Each of 100,000 toy robots a year has a 26 g battery pack, 45 mm wide, 22 mm high and 13 mm deep, lying in a cradle in its back, and this part keeps it there. Two 4 mm posts, 51.6 mm apart and level with the pack's middle, take 2 mm screws and end 2 mm ahead of the pack's face; a foam pad 40 × 10 × 3 mm is to be glued to the part and squeezed to 2 mm. The robot often falls on its face, which can stop the pack at about 100 g, and plugs on a circuit board leave 5.6 mm free ahead of the posts.

At 100 g the pack pushes with 0.026 × 981 = 26 N, spread over the foam. A strip across its middle, screwed to both posts, is enough. I mould it in ABS, 58 × 10 × 1.8 mm.

A plain strip would bow, so two rims run along it, 1.6 mm high and 1.1 mm thick. They roughly triple its stiffness. They stand on the side away from the pack, which leaves the back flat for the foam and takes 3.4 of the 5.6 mm available.

The bending moment in the middle is about 13 N × 15.8 mm = 200 N·mm. On this section it gives about 32 MPa at the edge of the rims, which ABS bears for a short shock.

The rims stop at the pack's width, so the screw heads sit on flat plate. The holes are 2.4 mm, and the mould needs no slides.

CAD program (FreeCAD, mm):

```python
"""Battery strap."""

import math
import FreeCAD as App
import Part
from FreeCAD import Vector

LEFT = 1
RIGHT = -1
SIDES = (LEFT, RIGHT)
RIB = 1.1
DRAFT = 0.6
SMALL_CLEAR = 2.3
BATTERY = (45, 22, 13)
STRAP = (58, 10, 1.8)
STRAP_SCREW_X = 25.8


def block(x, y, z, draft=DRAFT):
    """A rib between these bounds; z is (tip, root), and it widens toward the root."""
    (x0, x1), (y0, y1) = x, y
    ends = []
    for at in z:
        g = abs(at - z[0]) * math.tan(math.radians(draft))
        corners = [
            Vector(x0 - g, y0 - g, at),
            Vector(x1 + g, y0 - g, at),
            Vector(x1 + g, y1 + g, at),
            Vector(x0 - g, y1 + g, at),
        ]
        ends.append(Part.makePolygon(corners + corners[:1]))
    return Part.makeLoft(ends, True, True)


def about(middle, size):
    return middle - size / 2, middle + size / 2


def rounded(wide, high, thick, radius):
    plate = Part.makeBox(wide, high, thick, Vector(-wide / 2, -high / 2, 0))
    upright = [e for e in plate.Edges if e.BoundBox.ZLength > thick / 2]
    return plate.makeFillet(radius, upright)


strap = rounded(*STRAP, 3)

# stiffening rims
rims = [
    block(about(0, BATTERY[0]), about(s * (STRAP[1] / 2 - 0.8), RIB), (STRAP[2] + 1.6, 1))
    for s in SIDES
]
strap = strap.multiFuse(rims).removeSplitter()

for s in SIDES:
    strap = strap.cut(Part.makeCylinder((SMALL_CLEAR + 0.1) / 2, STRAP[2], Vector(s * STRAP_SCREW_X, 0, 0)))

result = strap
Part.show(result)
```
